On the robot's shoulder sits a translucent polycarbonate dome that glows to show the machine's state. Its flat crown, 104 mm across and 2.5 mm thick, has a round window of 94 mm through it. We need the piece that closes this window for good.

Light should show only on the dome's flank, so the crown must look dark. The piece has to find its own centre in the window and may not reach below the crown's inner face, since wiring lies there. The joint must keep out splashes, and no sharp edge may face the cook's cloth. It carries nothing. The crown leans 20° from level, so water runs off. Volume is 300 a year.

The piece is bonded in, so its material should take the same adhesive as polycarbonate and be opaque. Dark PC-ABS does both, and it moulds with the colour all through.

A 2 mm disc covers the crown's whole 104 mm flat, which leaves a 5 mm wide ring for the adhesive round the window. Under it a rib of 93.8 mm diameter drops into the 94 mm window and centres the disc with 0.1 mm a side. The rib is 2.5 mm deep, exactly the crown's thickness, so nothing reaches the wiring.

The rim and the rib's outside have about 1° of draft, the rib's inside about 2°, and the upper edge is rounded 0.8 mm for the cloth. The rib is 1.6 mm thick at its root under a 2 mm face, so it may show as a faint sink line. I would check that on the first shots.

CAD program (FreeCAD, mm):

```python
"""Shoulder cap. The dark disc in the light ring; its rib pilots in the ring's window."""

import FreeCAD as App
import Part
from FreeCAD import Vector

BOND = 0.1
CAP_WALL = 2.5
LIGHT_CROWN = 104  # diameter of the flat top
LIGHT_WINDOW = 94


def profile(*corners):
    """Half section for a revolve about z, from (diameter, z)."""
    points = [Vector(d / 2, 0, z) for d, z in corners]
    return Part.Face(Part.makePolygon(points + points[:1]))


rib = LIGHT_WINDOW - 2 * BOND
half = profile((0, 0), (rib - 3.2, 0), (rib - 3, -CAP_WALL), (rib - 0.1, -CAP_WALL), (rib, 0), (LIGHT_CROWN, 0),
               (LIGHT_CROWN - 0.08, 2), (0, 2))
part = half.revolve(Vector(0, 0, 0), Vector(0, 0, 1), 360)
top = [e for e in part.Edges if isinstance(e.Curve, Part.Circle) and e.CenterOfMass.z > 1.99]
part = part.makeFillet(0.8, top)

result = part
Part.show(result)
```
